Two of these per web guide, 800 a year, each hold one end of a 10 mm hardened rod on which an eye of the steering frame slides. With the rod's axis as datum, the aluminium roof below has a pocket square to the rod, 14.1 mm wide, 67 mm long and 16 mm down, with M5 threads 25 mm to either side; the frame's underside passes 16 mm above, and a driver reaches in only from above, through an 8 mm hole 12 mm beside the axis, on the right as seen from the rod's free end. The eye travels between 25 and 51 mm from the pocket's centreline and loads the rod with up to 0.5 kN downward or 0.35 kN upward, while its housing comes as near as 16 mm to that line.

The rod sticks out like a bracket, so the grip on it and the hold on the roof both matter. I mill the support from 6061, 14 mm thick to fit the pocket, which sets its angle.

The rod enters a 10 mm reamed bore, 12 mm deep, up to a shoulder round an 8 mm hole, so its reach is set without measuring. A 1.5 mm slit runs from the bore to one side, and an M4 screw from above closes it, 12 mm off the axis where the driver comes in.

The block is 40 mm wide and 26 mm high, 6 mm below the frame. Ears 7 mm thick widen it to 60 mm for the M5 screws. At the eye's far end, 500 × 44 / 7 = 3.1 kN has to be held, 1.6 kN a screw, which M5 can do.

The model, in CadQuery:

```python
"""Rod support.

The origin is on the pocket's floor, midway along and across it. Y points up, with the rod's axis at Y = 16, and Z points out along the rod.
"""

import cadquery as cq

CLEAR = {3: 3.4, 4: 4.5, 5: 5.5, 8: 8.4}
COUNTERBORE = {3: (6, 4.5), 4: (7.5, 4.5), 5: (9.5, 5.5), 8: (14, 5.5)}  # diameter, depth
LEAD_IN = 0.5
SEAT_DEPTH = 1
BOX_H = 105
BOX_Z = 71.5
ROOF_Z = BOX_Z + BOX_H / 2
ROD_D = 10
ROD_Z = 139
ROD_SEAT_L, ROD_STOP_D = 12, 8  # the rod goes into its support up to a shoulder
BLOCK_T = 14
SUPPORT_L, SUPPORT_W, SUPPORT_H, SUPPORT_EAR, SUPPORT_SCREW_X = 60, 40, 26, 7, 25
SUPPORT_AXIS = ROD_Z - ROOF_Z + SEAT_DEPTH
SLIT_W = 1.5
CLAMP_X = 12

ears = cq.Workplane("XY").box(SUPPORT_L, SUPPORT_EAR, BLOCK_T, centered=(True, False, True))
block = cq.Workplane("XY").box(SUPPORT_W, SUPPORT_H, BLOCK_T, centered=(True, False, True))
slit = (
    cq.Workplane("XY")
    .box(SUPPORT_W, SLIT_W, BLOCK_T, centered=(False, True, True))
    .translate((0, SUPPORT_AXIS, 0))
)

support = (
    ears.union(block)
    .faces(">Z")
    .workplane(origin=(0, SUPPORT_AXIS, 0))
    .cboreHole(ROD_STOP_D, ROD_D, ROD_SEAT_L)  # H7 on h6 shafting
    .faces(">Z")
    .edges("%CIRCLE")
    .chamfer(LEAD_IN)
    .cut(slit)
)
support = (
    support.faces(">Y")
    .workplane(origin=(0, SUPPORT_H, 0))
    .pushPoints([(-SUPPORT_SCREW_X, 0), (SUPPORT_SCREW_X, 0)])
    .hole(CLEAR[5])
)
support = (
    support.faces(">Y")
    .workplane(origin=(CLAMP_X, SUPPORT_H, 0))
    .cboreHole(CLEAR[4], *COUNTERBORE[4], depth=SUPPORT_H - SUPPORT_AXIS)
    .faces(">Y")
    .workplane(origin=(CLAMP_X, SUPPORT_H, 0))
    .hole(4)
)

result = support
```
